Joins the twelve coils of a servo motor's stator in star, four in series a phase, and brings out three phases. Without it, 24 wire ends are joined by hand. 5,000 a year.

Datum: motor axis; tooth centre lines at 15° and every 30°.

- Coil ends, 0.74 mm over enamel: for each tooth, at (38.75, 4.12) and (37.23, −7.92), along and across its centre line.
- Supports: twelve 1.8 mm pegs at radius 41.4 on the tooth lines.
- Phase socket: three 1.4 mm tails at X 30.5, Y −2.5, 3 and 8.5.
- A sleeved sensor, 3 mm across, passes through at radius 29.15, 330°.
- A bearing hub, 43.5 mm across, passes through the middle; the housing's bore is 90 mm.
- Axial room: 3.5 mm.
- 3.7 A continuous, 22 A for seconds; 400 V. Beside a hot winding, varnished and baked.

Twenty-four joints at fixed places suit a printed board: the wires drop through and are soldered in one pass. I use FR4, 1.6 mm thick, with four layers of 3 oz copper. The lanes then have at least 0.67 mm², against 0.385 mm² in the wire, so the board isn't the first thing to heat at 22 A.

The ring is 88 mm outside, 1 mm clear of the housing all round, and 46 mm inside, 1.25 mm clear of the hub. Its twelve support holes are 2.3 mm on 1.8 mm pegs, since twelve separate supports never line up exactly.

Coil holes are 1 mm, which passes the enamelled wire with little solder to fill. The socket's tails get 1.7 mm and the sensor's sleeve 3.2 mm. Heat is the open question: the board's temperature beside the winding has to be measured.

CAD program (FreeCAD, mm):

```python
"""Connection ring. The board's z = 0 is its face away from the winding, and Z points toward the winding."""

import math
import FreeCAD as App
import Part
from FreeCAD import Vector

TEETH = 12
TOOTH_W = 7
HALF_PITCH = 180 / TEETH
TOOTH_ANGLES = [HALF_PITCH * (2 * k + 1) for k in range(TEETH)]
PEG_R = 41.4
LINER_T = 0.25
WIRE = 0.74
WIRE_PITCH, FIRST_TURN = 0.76, 38.75
LAYERS = ((0, 12), (12, 1), (1, 12), (12, 1), (2, 8), (5, 2))  # first and last place of each, from the yoke inward: 60 turns, with 2 of air to the next coil
BOARD_D, BOARD_BORE, BOARD_T = 88, 46, 1.6
COIL_HOLE, PHASE_HOLE, SENSOR_HOLE, BOARD_PEG_HOLE = 1, 1.7, 3.2, 2.3
SENSOR_R = 29.15
SENSOR_ANGLE = 330
PHASE_POLES = (-2.5, 3, 8.5)
TAIL_X = 30.5
PHASE_TAILS = [(TAIL_X, y) for y in PHASE_POLES]


def polar(r, angle):
    return r * math.cos(math.radians(angle)), r * math.sin(math.radians(angle))


def coil_turns():
    """Each turn as (distance from the motor's axis, half width, layer): the layers run inward and outward in turn."""
    turns = []
    for layer, (first, last) in enumerate(LAYERS):
        step, half = 1 if last > first else -1, TOOTH_W / 2 + LINER_T + WIRE / 2 + layer * WIRE_PITCH
        turns += [(FIRST_TURN - k * WIRE_PITCH, half, layer) for k in range(first, last + step, step)]
    return turns


def coil_leads():
    """Where the start and the end of each coil pass through the connection ring."""
    turns = coil_turns()
    start = Vector(turns[0][0], turns[0][1], 0)
    end = Vector(turns[-1][0], -turns[-1][1], 0)
    leads = []
    for angle in TOOTH_ANGLES:
        turn = App.Rotation(Vector(0, 0, 1), angle)
        leads.append([tuple(turn.multVec(p))[:2] for p in (start, end)])
    return leads


board = Part.makeCylinder(BOARD_D / 2, BOARD_T)
holes = [Part.makeCylinder(BOARD_BORE / 2, BOARD_T)]
for spots, d in (([polar(PEG_R, a) for a in TOOTH_ANGLES], BOARD_PEG_HOLE), (sum(coil_leads(), []), COIL_HOLE),
                 (PHASE_TAILS, PHASE_HOLE), ([polar(SENSOR_R, SENSOR_ANGLE)], SENSOR_HOLE)):
    holes += [Part.makeCylinder(d / 2, BOARD_T, Vector(x, y, 0)) for x, y in spots]
board = board.cut(holes)

result = board
Part.show(result)
```
